- Outer wall of a drone motor's spinning bell: it holds 42 magnets and closes their magnetic circuit.
- Datum: its upper end, which stops on the aluminium cover; depths in mm downward.
- Cover: a spigot 88.05 across reaches 2.5 down, with fingers 87.9 across to 5.5. The joint must stay tight and true when hot.
- Magnets: 4.8 wide and 2 thick, bonded at radius 43.95 from 2.5 to 20.5 deep, north and south in turn. Take about 1 T at their faces.
- The fixed base begins 24 down. Nothing limits the outside short of 105 across.
- At 4,800 rpm each magnet pushes outward with 14 N. Torque is 5.7 N m.
- Rain, fertiliser and daily rinsing; mass matters.
- A year's need is 1,500.

The ring is part of the magnetic circuit, so it has to be steel, and flux sets its wall. Half of each magnet's flux turns into the ring on either side: 2.4 mm at 1 T through a 1.8 mm wall is 1.3 T. A 1.2 mm wall would see 2 T and saturate; a thicker one only adds mass. That makes it 91.6 mm outside on an 88 mm bore.

It is 23 mm long. This covers the magnets with 2.5 mm to spare at the bottom and stays 1 mm off the base.

I turn it from S355 tube, with bore and outside in one chucking so that the wall is even and the bell balances easily. S355 rusts, so it is nickel plated all over, 0.015 mm thick. The plating brings the bore to 87.97 mm, a press of 0.08 mm on the spigot, and the joint is bonded as well. The edges have 0.3 mm chamfers, which lead the cover's spigot in.

CAD program (CadQuery, mm):

```python
"""Rotor ring.

Heights count upward from its lower end; the brief's datum, the upper end, is at z = 23.
"""

import cadquery as cq

OUTER_D = 91.6
LEAD_IN = 0.3  # chamfers of bores and spigots
RING_H = 23
RING_BORE = 88

ring = (
    cq.Workplane("XY")
    .circle(OUTER_D / 2)
    .circle(RING_BORE / 2)
    .extrude(RING_H)
    .faces("<Z or >Z")
    .edges()
    .chamfer(LEAD_IN)
)

result = ring
```
